We need the threaded half of a captive M6 fastener, 2,000,000 a year. It sits on a spring strip, 0.6 mm thick and hardened to 49 HRC, which a screw clamps against a cabinet frame.

Take the strip's seat as zero, with plus towards the nut. Round the thread axis the strip is dished up by 0.5 mm: 9.6 mm across at the foot, 8.6 at the top. The dish's floor lies from -0.1 to +0.5 and has a hole with 24 teeth, 7.5 mm across the tips and 8.3 across the roots. Below the floor is a pocket 8.6 mm across. Nothing may pass the strip's outer face at -0.6.

The thread carries 2,000 N, and should survive an 8.8 screw's proof load of 11.6 kN. Unclamped, the part must hold 5 N m and a 10 N push off its seat. Room: 12 mm wide, 6 mm above the seat. Mass: 4 g at most. Indoors, dry.

Thread strength wants thickness and the mass limit wants little of it. A block 11.2 mm square and 4.4 thick keeps 3.7 mm of M6 thread behind its recess, where proof load gives about 190 MPa of shear. At 6 mm thick it would weigh over 4 g.

The steel is C10C: it cold forms from wire at this volume, and is soft enough to be upset against the hard strip. It is tapped and zinc plated before setting.

A recess 0.5 mm deep, 0.2 mm wider than the dish, lets the block bear flat on the strip. The spigot fills the toothed hole, so torque goes into 24 teeth: 53 N each at 5 N m. Its end spreads to 8.5 mm, which laps the tooth tips by 0.5 mm all round and resists the push. That end is 0.4 mm thick and stops 0.1 mm short of the outer face, so the frame never presses on it. Chamfers at both ends of the bore lead the thread in and out.

CAD program (CadQuery, mm):

```python
"""Nut."""

from math import cos, radians, sin
import cadquery as cq

t = 0.6
dimple_d = 8.6
dimple_h = 0.5
teeth, teeth_tip_d, teeth_root_d = 24, 7.5, 8.3  # in the dimple's hole; sunk only half way into the spigot, they hold it with 6 Nm
thread = 6
block_w, block_h, block_r = 11.2, 4.4, 0.2
seat_d = dimple_d + 0.2  # recess for the dimple
mouth_d = 6.9
exit_d = 6.4
flare_d, flare_h, flare_r = 8.5, 0.4, 0.3


def polar(start, distance, angle):
    return start[0] + distance * cos(radians(angle)), start[1] + distance * sin(radians(angle))


serration = [polar((0, 0), (teeth_root_d, teeth_tip_d)[i % 2] / 2, 180 * i / teeth) for i in range(2 * teeth)]
floor_z = dimple_h - t  # the dimple's floor, from the block's bearing face


def make_block():
    """The nut's square body, standing on its bearing face."""
    return (
        cq.Workplane("XY")
        .box(block_w, block_w, block_h, centered=(True, True, False))
        .edges()
        .fillet(block_r)
        .cut(cq.Workplane(obj=cq.Solid.makeCone(seat_d / 2 + dimple_h, seat_d / 2, dimple_h)))
        .faces(">Z")
        .workplane()
        .cskHole(thread, exit_d, 90)
    )


# The spigot, upset between the clip's teeth
spigot = cq.Workplane("XY", origin=(0, 0, floor_z)).polyline(serration).close().extrude(t)

# Its end, flared over the dimple's floor and sunk 0.1 inside the strip's outer face
flare = (
    cq.Workplane("XY", origin=(0, 0, floor_z))
    .circle(flare_d / 2)
    .extrude(-flare_h)
    .faces("<Z")
    .edges()
    .fillet(flare_r)
)

nut = (
    make_block()
    .union(spigot)
    .union(flare)
    .faces("<Z")
    .workplane()
    .cskHole(thread, mouth_d, 90)
)

result = nut
```
